A technician shifts a lift stage by hand with two M5 threaded studs, each 30 mm long, and needs something to turn each one by; that makes 600 a year. The piece sits on the stud inside a window through a 12.7 mm wall, 14 mm long along the stud and 25 mm high, with the stud's axis 4 mm inside the wall's outer face and 2.7 mm of room behind the inner one, and it moves 2 mm either way with the stud. It must be fitted after the stud's hole is closed in by the wall, so the stud is threaded through it in place, and fingers supply the only torque.

Fingers need a rim they can reach. At 22 mm across, the wheel stands 7 mm out of the wall in front and 2.3 mm behind, and still clears the window's ends by 1.5 mm. At 6 mm thick it has 4 mm free on each side, twice the stud's travel.

It is turned from aluminium bar, knurled in the same chucking and anodised. The knurl has 72 grooves, 0.2 mm deep: enough grip for light adjustment without sharp teeth. The rims are chamfered by 0.3 mm.

The bore is a plain 5 mm, so the stud passes through without being screwed in. An M3 hole tapped from the rim to the bore takes a set screw 8 mm long, which locks wheel and stud together and ends 0.5 mm below the rim. That hole lies in the middle of the thickness and is reached from outside the wall.

The part in build123d (millimetres):

```python
"""Thumbwheel."""

from typing import NamedTuple
from build123d import *

NX = (-1, 0, 0)
PITCH = {2: 0.4, 2.5: 0.45, 3: 0.5, 3.5: 0.6, 4: 0.7, 5: 0.8, 8: 1.25, 16: 1}
LEAD_IN = 0.3
WHEEL_D = 22
WHEEL_T = 6
KNURL_TEETH, KNURL_DEPTH = 72, 0.2


class Drilled(NamedTuple):
    """A round hole. kind: "drill", "flat" (flat-bottomed), "ream" or "tap". sink: a countersink's diameter. seat: a counterbore's diameter and depth."""
    at: tuple
    along: tuple
    d: float
    depth: float
    kind: str = "drill"
    blind: bool = False
    sink: float = 0
    seat: tuple = ()

    @property
    def pilot(self):
        if self.kind == "ream":
            return round(self.d - (0.2 if self.d < 13 else 0.5), 1)
        return round(self.d - PITCH[self.d], 2 if self.d < 3 else 1) if self.kind == "tap" else self.d

    @property
    def pilot_depth(self):
        return self.depth + {"tap": 2 * PITCH.get(self.d, 0), "ream": 1}.get(self.kind, 0) * self.blind


WHEEL_HOLES = [Drilled((WHEEL_D / 2, 0, WHEEL_T / 2), NX, 3, WHEEL_D / 2 - 1.9, "tap")]
ON_PLANE = (Align.CENTER, Align.CENTER, Align.MIN)
CUT = Mode.SUBTRACT


def outline(*corners, mode=Mode.ADD):
    """A polygon in the open sketch."""
    area = sum(a[0] * b[1] - a[1] * b[0] for a, b in zip(corners, corners[1:] + corners[:1]))
    Polygon(*corners[::1 if area > 0 else -1], align=None, mode=mode)


def drill(holes):
    """Cuts a table of holes into the open part."""
    for hole in holes:
        mouth = Plane(hole.at, z_dir=hole.along)
        with Locations(mouth):
            Cylinder(hole.d / 2, hole.depth, align=ON_PLANE, mode=CUT)
            if hole.seat:
                Cylinder(hole.seat[0] / 2, hole.seat[1], align=ON_PLANE, mode=CUT)
            if hole.blind and hole.kind != "flat":
                Cylinder(hole.pilot / 2, hole.pilot_depth, align=ON_PLANE, mode=CUT)
                with Locations((0, 0, hole.pilot_depth)):
                    Cone(hole.pilot / 2, 0, 0.3 * hole.pilot, align=ON_PLANE, mode=CUT)
            if hole.sink:
                with Locations((0, 0, hole.seat[1] if hole.seat else 0)):
                    Cone(hole.sink / 2, hole.d / 2 - 0.1, (hole.sink - hole.d) / 2 + 0.1, align=ON_PLANE, mode=CUT)


with BuildPart() as wheel:
    Cylinder(WHEEL_D / 2, WHEEL_T, align=ON_PLANE)
    chamfer(wheel.edges().filter_by(GeomType.CIRCLE), LEAD_IN)
    with BuildSketch():
        with PolarLocations(WHEEL_D / 2, KNURL_TEETH):
            outline((-KNURL_DEPTH, 0), (0.1, -0.4), (0.1, 0.4))
    extrude(amount=WHEEL_T, mode=CUT)
    Hole(5 / 2)
    drill(WHEEL_HOLES)

result = wheel.part
```
